- Job: flat backbone in a prosthetic hand's palm. Three machined blocks hang under it; a circuit board lies above.
- Datum: wrist centre, x toward forearm. Block origins and turns: A (-48,-8), -10°; B (-103,-30), +2°; C (-91.5,10), -5°.
- M2 countersunk screws, in block frames. A: (-30.7,1.8) (-16.5,-0.8) (-16.5,4.2) (19,9.5) (22,15.3). B: (11.5,1) (11.5,7) (34,1.5) (20.3,21.9) (29.5,21.9). C: (-3.7,-21) (-3.7,-3) (-2.4,11.6) (3.7,-22) (3.7,-16) (3.7,-3).
- 2 mm dowels. A: (-24,1.8) (24,8.5). B: (17,0.5) (27.5,1.5). C: (-1.5,-16.5) (-2.8,6.5).
- Board's M2 screws, threaded into the plate, from datum: (-80,6.5) (-78.8,-7.2) (-44,-8.3) (-44,7.8). Board underside: 4 mm above the blocks.
- Rising through, from B(30,12.4) and C(14.16,9.2): housings 13 wide, x -13 to 17.1; then 10 mm motors to x 59.9, axes 3.15 below the blocks' tops.
- At A(-11.75,9.13): a 12.4 mm disc, 3 thick, turning about x and rising 0.8.
- Grip bends it with 6.5 N m.
- 100 yearly.

The plate must locate three drive blocks while two housings and their motors pass through it. I laser-cut it from 3 mm aluminium 7075-T6, then drill, ream, tap and countersink its holes in one set-up, because the dowels set how the drives lie to each other. The board's four holes are drawn at their thread's 2 mm: they are drilled 1.6 mm and tapped M2.

3 mm leaves 1 mm under the board and swallows the M2 heads. The housings get slots with 0.3 mm of play at each side. The motors only dip into the plate: at its underside a 10 mm motor is 7.8 mm wide, so an 8.8 mm slot passes it and leaves more metal between the two. A small window clears the rising disc. The plate is narrow there, but block A is screwed to it before and behind the window and shares the load.

Across the forward board screw the spine keeps about 19.4 mm of solid width; the arm outside block B's housing ends free at the rear and passes no bending on to the wrist. The spine's section modulus is 19.4 × 3² / 6 = 29.1 mm³, so 6.5 N m gives about 223 MPa, under half of the alloy's yield strength. At the window about 13 mm remains: without block A's help the plate would see 6500 / 19.5 = 333 MPa there, two thirds of yield. The outline keeps to the blocks and a central spine, with 2 mm corners.

The part in CadQuery (millimetres):

```python
"""Carrier plate. The worm housings and their motors stand in slots on both sides of its spine.
x and y run from the wrist centre; z = 0 is the plate's underside, 10 mm above that centre. Blocks A, B and C are frame, index and knuckle here."""

import math
import cadquery as cq

ROOT_AT = dict(index=(-103, -30, 0.5), middle=(-107.5, -8.2, -1.5), ring=(-104.5, 11.6, -6.5), little=(-101, 31.7, -9.2))
SPLAY = dict(index=-2, middle=1, ring=5, little=10)
COUNTER_AT, COUNTER_SPLAY = (-91.5, 10, -3), SPLAY["ring"]
SPUR_MODULE, SPUR_TEETH, JACK_TEETH, SPUR_FACE, CENTRES_PLAY = 0.7, 20, 22, 4, 0.01
SPUR_CENTRES = SPUR_MODULE * SPUR_TEETH + CENTRES_PLAY
CORE_Y = dict(middle=-21, ring=-0.4, little=22.8)  # along the countershaft
DROP = dict(middle=-2, ring=17, little=17)  # how far each knuckle lies below the countershaft, in degrees
GEAR_SIDE = dict(index=1, middle=1, ring=-1, little=-1)
CORE_WIDTH = 5
SIDE_PLAY = 0.1
BUSH_RIM = 0.5
SHIM_THICK = 0.3
MOUNT_WIDTH = 13
MOUNT_X = (-13, 14.7)
PLUG_HEAD = (12.8, 2.4)
MOTOR_PILOT = 1.5
GEARHEAD_LENGTH = 16
MOTOR_LENGTH = 28
MOTOR_X = MOUNT_X[1] + PLUG_HEAD[1] - MOTOR_PILOT + SHIM_THICK
MOTOR_END = MOTOR_X + GEARHEAD_LENGTH + MOTOR_LENGTH
PLATE_THICK = 3
WHEEL_Z = -7
CRANK_X = 30
INDEX_WHEEL_Y = 12.4
OPPOSITION_AT = (-48, -8, -6)
OPPOSITION_SPLAY = 10
CROSS_MODULE = 0.6
CROSS_TEETH = (20, 10)
CROSS_HELIX = (90 - OPPOSITION_SPLAY + SPLAY["index"]) / 2  # both left-handed
CROSS_CENTRES = CROSS_MODULE * sum(CROSS_TEETH) / 2 / math.cos(math.radians(CROSS_HELIX)) + 0.03
GENEVA_CENTRES = 14
DRIVER_Z = WHEEL_Z + CROSS_CENTRES - OPPOSITION_AT[2]
DRIVER_Y = math.sqrt(GENEVA_CENTRES ** 2 - DRIVER_Z ** 2)
DRIVER_THICK = 3
FRONT_WALL = (-19.3, -13.8)
PLATE_OUTLINE = [(-91.5, -32), (-86, -33.5), (-64, -31.5), (-64, -14), (-20.5, -13), (-20.5, 12), (-85, 18), (-85, 24.2), (-95.8, 24.8),
                 (-98, 8), (-99.5, -15), (-95, -22), (-95, -29)]
PLATE_PLAY, PLATE_CORNER, MOTOR_SLOT, PLATE_WINDOW = 0.3, 2, 8.8, (7.2, 7.5)
PLATE_SCREWS = dict(frame=[(-30.7, 1.8), (-16.5, -0.8), (-16.5, 4.2), (19, 9.5), (22, 15.3)], index=[(11.5, 1), (11.5, 7), (34, 1.5), (20.3, 21.9), (29.5, 21.9)],
                    knuckle=[(-3.7, -21), (-3.7, -3), (-2.4, 11.6), (3.7, -22), (3.7, -16), (3.7, -3)])
PLATE_DOWELS = dict(frame=[(-24, 1.8), (24, 8.5)], index=[(17, 0.5), (27.5, 1.5)], knuckle=[(-1.5, -16.5), (-2.8, 6.5)])
BOARD_SCREWS = [(-80, 6.5), (-78.8, -7.2), (-44, -8.3), (-44, 7.8)]
COUNTER = cq.Location(COUNTER_AT, (0, 0, -COUNTER_SPLAY))


def sin(degrees):
    return math.sin(math.radians(degrees))


def cos(degrees):
    return math.cos(math.radians(degrees))


def point(place, x=0, y=0, z=0):
    return (place * cq.Location((x, y, z))).toTuple()[0]


def knuckle_xz(finger):
    """A geared knuckle, seen from the countershaft."""
    return -SPUR_CENTRES * cos(DROP[finger]), -SPUR_CENTRES * sin(DROP[finger])


def knuckle(finger):
    """A knuckle's frame in the hand, y along its axis."""
    if finger == "index":
        return cq.Location(ROOT_AT[finger], (0, 0, -SPLAY[finger]))
    x, z = knuckle_xz(finger)
    return COUNTER * cq.Location((x, CORE_Y[finger], z))


def mesh_y(finger):
    return CORE_Y[finger] + GEAR_SIDE[finger] * (CORE_WIDTH + SPUR_FACE) / 2


WHEEL_SPAN = MOUNT_WIDTH / 2 + BUSH_RIM + SIDE_PLAY
JACK_XZ = (math.sqrt((SPUR_MODULE * (SPUR_TEETH + JACK_TEETH) / 2 + CENTRES_PLAY) ** 2 - (WHEEL_Z - COUNTER_AT[2]) ** 2), WHEEL_Z - COUNTER_AT[2])
JACK_Y = mesh_y("little") - SPUR_FACE / 2 - WHEEL_SPAN  # the wheel of the three fingers, along the countershaft
FINGER_DRIVE = COUNTER * cq.Location((JACK_XZ[0], JACK_Y, JACK_XZ[1]))
CRANK_XZ = (CRANK_X, WHEEL_Z - ROOT_AT["index"][2])
CRANK = knuckle("index") * cq.Location((CRANK_XZ[0], 0, CRANK_XZ[1]))
INDEX_DRIVE = CRANK * cq.Location((0, INDEX_WHEEL_Y, 0))
OPPOSITION = cq.Location(OPPOSITION_AT, (0, 0, -OPPOSITION_SPLAY))
DRIVER = OPPOSITION * cq.Location((0, DRIVER_Y, DRIVER_Z))
DRIVER_X = FRONT_WALL[1] + BUSH_RIM + SIDE_PLAY / 2
BLOCKS = dict(frame=OPPOSITION, index=knuckle("index"), knuckle=COUNTER)


def on_plate(spots):
    """The blocks' screws or dowels, in the hand."""
    return [tuple(point(frame, *p))[:2] for name, frame in BLOCKS.items() for p in spots[name]]


def window(length, width, place):
    """The body of a round-cornered opening, as thick as the plate."""
    body = cq.Workplane("XY").box(length, width, PLATE_THICK, centered=(True, True, False)).edges("|Z").fillet(2 * PLATE_PLAY)
    return body.val().moved(place)


barrel = (MOUNT_X[0] - PLATE_PLAY, MOUNT_X[1] + PLUG_HEAD[1] + 2 * PLATE_PLAY), MOUNT_WIDTH / 2 + PLATE_PLAY
plate = cq.Workplane("XY").polyline(PLATE_OUTLINE).close().extrude(PLATE_THICK).edges("|Z").fillet(PLATE_CORNER)
for (start, end), half in (barrel, ((0, MOTOR_END + 2), MOTOR_SLOT / 2)):
    for drive in (INDEX_DRIVE, FINGER_DRIVE):
        plate = plate.cut(window(end - start, 2 * half, drive * cq.Location(((start + end) / 2, 0, -WHEEL_Z))))
plate = plate.cut(window(*PLATE_WINDOW, DRIVER * cq.Location((DRIVER_X + DRIVER_THICK, 0, -point(DRIVER)[2]))))  # for the Geneva driver

screw = 2  # ISO 10642, countersunk
plate = (
    plate.faces(">Z").workplane(origin=(0, 0, PLATE_THICK))
    .pushPoints(BOARD_SCREWS + on_plate(PLATE_DOWELS)).hole(2)
    .pushPoints(on_plate(PLATE_SCREWS)).cskHole(1.1 * screw, 2 * (1.12 * screw + 0.02), 90)
)

result = plate
```
